- Hangs one end of a chain sheave's pin below the top crosspiece of a lifting mast. Two cheeks hold each sheave.
- Datum: the pin's axis, which runs across the truck.
- The crosspiece's underside is 94 mm above the axis. Here it reaches from 34 mm behind the axis to 39 mm ahead of it, and a thin band hangs down along its rear edge.
- Pin Ø25 f7, with play enough to be pushed in by hand.
- The sheave is 122 mm across and turns between the cheeks, which stand 42 mm apart.
- On the truck's right side the pin runs on past the inner cheek and carries a hose pulley. Above the pulley a plastic keeper, 8 mm thick, is screwed under the crosspiece, 1.5 mm from that cheek's face.
- The chain leaves straight down on both sides, so the pull is vertical: up to 25 kN per sheave with the load off centre, half of it on each cheek.
- 1,200 a year; indoor use.

The pull is straight down, so the cheek is a plain hanger in tension: a strip of 19.05 mm S355 plate, 56 mm wide and 128 mm long, welded to the crosspiece.

The width comes from the weld. It leaves 6 mm behind and 11 mm ahead on the crosspiece for a fillet all round. The cheeks are welded on before the band, which hangs less than 7 mm behind them and would shut the torch out. On the cheek beside the hose pulley a 5 mm fillet runs 3.5 mm into a keeper with a square edge. The keeper's designer is therefore asked for a 5 mm bevel along the whole upper edge on that side. It leaves 1 mm between weld and plastic, and all four cheeks stay alike. Beside the bore (56 − 25) × 19.05 = 590 mm² remain, and 12.5 kN gives 21 MPa there. Pressure on the pin is 26 MPa, low enough for a pin that doesn't turn.

Below the axis the plate runs on for 34 mm, which leaves 21.5 mm of steel under the bore. The lower corners are rounded to 24 mm.

The bore is reamed after welding, because two cheeks welded separately would never line up for one pin. A 0.7 mm lead-in on both faces guides the pin through. The cheek is painted with the crosspiece.

The part in CadQuery (millimetres):

```python
"""Sheave cheek, drawn at its place in the closed mast.

The pin's axis lies along x at y = 1033, z = 1915; +y is ahead, +z is up, and x = 0 is the middle of the plate.
"""

import cadquery as cq

T19 = 19.05
T51 = 50.8
LEAD_IN = 0.7

AXLE_D = 25
MAST_TOP = 2060
CROWN_Z = MAST_TOP - T51
SHEAVE_Y = 1033
SHEAVE_Z = 1915

cheek = (
    cq.Workplane("XY", origin=(0, SHEAVE_Y, SHEAVE_Z - 34))
    .box(T19, 2 * 28, CROWN_Z - (SHEAVE_Z - 34), centered=(True, True, False))
    .edges("|X and <Z")
    .fillet(24)
)

# H7 through hole with a lead-in at both ends.
cheek = (
    cheek.faces(">X")
    .workplane(origin=(0, SHEAVE_Y, SHEAVE_Z))
    .hole(AXLE_D)
    .edges("%CIRCLE")
    .edges(cq.selectors.RadiusNthSelector(0))
    .chamfer(LEAD_IN)
)

result = cheek
```
